- Twelve of these, at 30 degree steps, give a tiller's steel wheel its grip in wet clay. That makes 36,000 a year.
- Each sits across three mild steel hoops of 184 mm outside radius and 19 mm width. Their centres are at 0 and 54 mm to either side of the wheel's middle plane.
- Room: 75 mm to each side of the middle plane, and 208 mm from the axle line.
- It must bite at least 15 mm beyond the hoops, enter the soil gradually, and not push the wheel sideways.
- One piece may carry the whole wheel's load: 1,000 N toward the axle and 985 N in the direction of travel, at its outer edge. As the tiller is slewed round, 500 N along the axle comes on top.
- Joint gaps at the hoops must stay within 1.6 mm over an 18 mm length.
- Soil, stones, short road crossings.

Gradual entry without side thrust calls for a symmetric V, driven apex first. I bend it from 19 x 4 mm S235 flat bar standing on edge, which gives a bite of at least 18.7 mm.

The pull at the top edge bends the lug at its three 18 mm welded feet: 985 x 19 / 144 = 130 MPa. A 3 mm bar would see 231 MPa, practically at yield. In a turn the 500 N along the axle adds to the pull on one arm, which stands 36 degrees off the axle's direction: (985 x cos 36° + 500 x sin 36°) x 19 / 144 = 144 MPa, still well under the yield of 235 MPa. If a stone puts the whole pull on one foot, that end can still bend.

The included angle is 108 degrees. A sharper V would reach further round the hoops, and its straight underside would lift further off them. As drawn, the gap is 1.5 mm at the end of the 18 mm weld, measured from the side hoop's inner edge.

Straight arms of 63 mm carry the lug just past the outer hoops, 130 mm overall. The bar is cropped square and bent cold once. The 20 mm inside radius, five times the thickness, avoids cracking.

The part in OpenSCAD (millimetres):

```openscad
// Lug. Standing on z = 0, the centre of its bend at the origin and the apex toward +y.
//
// On the wheel, x = 0 is the middle plane and the axle line runs along x at y = 7.5, z = -183.7.

$fn = 96;

LUG_H = 19;
LUG_T = 4;
LUG_V = 108; // included angle
LUG_R = 20; // inside the apex
LUG_ARM = 63; // straight length of each arm
LUG_BEND = 180 - LUG_V;
LUG_OUT_R = LUG_R + LUG_T;
SWEEP = LUG_BEND / 2; // of each arm, from the axle's direction
BEND_STEPS = ceil($fn * LUG_BEND / 360);

// The end of an arm, on the side that continues the bend of radius r; side is 1 for +x, -1 for -x.
function tip(r, side) = [
    side * (r * sin(SWEEP) + LUG_ARM * cos(SWEEP)),
    r * cos(SWEEP) - LUG_ARM * sin(SWEEP)
];

// One face of the lug, from the tip on the given side, round the bend, to the other tip.
function face(r, side) = [
    tip(r, side),
    for (i = [0 : BEND_STEPS])
        let (a = side * SWEEP * (1 - 2 * i / BEND_STEPS))
        [r * sin(a), r * cos(a)],
    tip(r, -side)
];

linear_extrude(height = LUG_H)
    polygon(concat(face(LUG_OUT_R, -1), face(LUG_R, 1)));
```
